The raised head of our chip conveyor stands on two legs. Each is held to the incline near its top, and needs a level strut lower down so that it can't swing. Please design the strut; we use 400 a year.

In mm, y is from the tail axle, z from the floor, x from the middle. The leg is 50 square, centred at x 235, with its front face at y 3,575. The strut is welded to it at z 480. At the other end is a gusset on the incline, outer face at x 210, with two M10 bolts along x at y 3,295 and 3,345, z 480. Each bolt runs in a sleeve 16 across. The incline's underside passes y 3,247 at z 480, rising at 60°.

If the conveyor is shoved along, a foot drags with about 450 N (an estimated 1,500 N on it, friction 0.3). The leg's upper hold is at z 956, so the strut takes 450 × 956 / 476 = 900 N, either way. Coolant drips on it.

A short straight strut with 900 N along it can be a piece of stock: square tube 50 × 50 × 2.5 mm in S235, sawn to 300 mm and drilled. Once welded to the leg it is painted, against the coolant.

Strength doesn't set the section. At the bolt holes 378 mm² remain, so the force alone gives 900 / 378 = 2.4 N/mm². The 50 mm width is chosen because the strut, centred on the leg, then has its inner flank at x 210, flat on the gusset with no packing.

Two 16.1 mm holes go through both walls, 20 and 70 mm from the free end, for the sleeves. The sleeves take the bolts' clamping force, which would otherwise squeeze the thin walls together. Two bolts also stop the strut from turning on the gusset.

The free end leaves 12 mm of metal beyond the first hole. Its upper corner stays 11 mm clear of the incline's underside, so the end can be cut square.

The model, in CadQuery:

```python
"""Support brace. The solid stands on its free end, with the origin in the middle of that end; its z is the brief's y, toward the leg."""

import math
import cadquery as cq

PITCH = 31.75
TROUGH_TOP = 340
TROUGH_H = 120
TAIL_Z = TROUGH_TOP - TROUGH_H / 2
TAIL_R = PITCH  # three pitches wrap the tail
SLOPE = 60
SIN = math.sin(math.radians(SLOPE))
TAN = math.tan(math.radians(SLOPE))
TAN_HALF = math.tan(math.radians(SLOPE / 2))
CURVE_Y = 2900
CURVE_R = 250
FLOOR_DEPTH = TAIL_R + TROUGH_H / 2  # from the pins of the belt's upper, carrying run to the incline's underside


def slope_y(z, depth):
    """y on the incline at height z, that far behind the carrying run's pins."""
    return CURVE_Y + CURVE_R * TAN_HALF + (z - TAIL_Z - TAIL_R) / TAN + depth / SIN


SUPPORT_Y = 3600
TUBE = 50
TUBE_WALL = 2.5
GUSSET_L = 150
GUSSET_HOLES = [(-35, 30), (-35, 100), (-85, 30)]
BRACE_Z = 480
SLEEVE_HOLE = 16.1
LOWER_GUSSET_Z = BRACE_Z - GUSSET_HOLES[0][1]
LOWER_GUSSET_Y = slope_y(LOWER_GUSSET_Z, FLOOR_DEPTH) + GUSSET_L
BRACE_Y = LOWER_GUSSET_Y + GUSSET_HOLES[2][0] - 20
BRACE_BOLTS = [(LOWER_GUSSET_Y + y, BRACE_Z) for y, _ in GUSSET_HOLES[::2]]
BRACE_L, BRACE_HOLES = SUPPORT_Y - TUBE / 2 - BRACE_Y, [y - BRACE_Y for y, _ in BRACE_BOLTS]


def box_tube(w, h, wall, length):
    outer = cq.Workplane("XY").rect(w, h).extrude(length).edges("|Z").fillet(2 * wall)
    bore = cq.Workplane("XY").rect(w - 2 * wall, h - 2 * wall).extrude(length).edges("|Z").fillet(wall)
    return outer.cut(bore)


length = BRACE_L
holes = BRACE_HOLES

sleeve_holes = (
    cq.Workplane("YZ")
    .pushPoints([(0, z) for z in holes])
    .circle(SLEEVE_HOLE / 2)
    .extrude(TUBE / 2, both=True)
)

result = box_tube(TUBE, TUBE, TUBE_WALL, length).cut(sleeve_holes)
```
